Three of these per clutch, 150,000 a year, guide and hold an adjustable brake ring.

Measure from the underside of the plate that each one stands in. The plate is 3 mm thick, with a 10 mm hole in an ear 19 mm wide. A coil spring of 11.6 mm inside diameter sits round the stud on the plate. Above it comes the ring's ear, 2 mm thick with a 10.5 mm hole, its underside normally at 20.5 mm. A 3/8-24 UNF nylon-insert nut, 11.3 mm high, sits on the ear. The ear must be able to go 3 mm up for setting and 1.4 mm down as faces wear, with the nut fully on the thread throughout.

A belt runs 42 mm above the datum; below it there are 6 mm free. Each stud sees up to 250 N of pull and 28 N sideways at the ear. Nobody can hold it from behind while the nut turns. It lives outdoors.

At 150,000 a year this is a cold-headed part in C10C, with knurl and thread rolled and a black-passivated zinc coat against rust.

It presses in from below until a 17 mm head, 3 mm high, meets the plate. The head takes the 250 N and leaves 3 mm of the free space. The nylon nut drags on the thread and nobody can hold the stud, so the neck is knurled over the plate's full 3 mm. Its teeth reach 10.4 mm and cut into the 10 mm hole. Their grip against the nut's drag is to be tested.

A short cone leads from the neck to the 9.525 mm shank, which clears both spring and ear. Length comes from the ear's highest place: the nut then ends at 36.8 mm, so the stud is 38 mm with a 1 mm end chamfer, still 4 mm under the belt. The thread is 24 mm long and starts at 14 mm, well below the nut's lowest place at 21.1 mm.

The model, in OpenSCAD:

```openscad
// Stud.

$fn = 96;

LEAD_IN = 1;
STUD_L = 38;
STUD_D = 25.4 * 3 / 8;
STUD_HEAD_D = 17;
STUD_HEAD_H = 3;
STUD_HEAD_EDGE = 1;
KNURL_D = 10.08;
PLATE_T = 3;

// Rounded lower edge of the head
head_edge = [
    for (a = [-90 : 3.75 : 0]) [
        STUD_HEAD_D / 2 - STUD_HEAD_EDGE + STUD_HEAD_EDGE * cos(a),
        -STUD_HEAD_H + STUD_HEAD_EDGE + STUD_HEAD_EDGE * sin(a)
    ]
];

// The neck is drawn at the knurl's mean diameter; its teeth reach 10.4 and cut into the plate
rotate_extrude()
    polygon(concat(
        [[0, -STUD_HEAD_H]],
        head_edge,
        [
            [STUD_HEAD_D / 2, 0],
            [KNURL_D / 2, 0],
            [KNURL_D / 2, PLATE_T],
            [STUD_D / 2, PLATE_T + LEAD_IN],
            [STUD_D / 2, STUD_L - LEAD_IN],
            [STUD_D / 2 - LEAD_IN, STUD_L],
            [0, STUD_L]
        ]
    ));
```
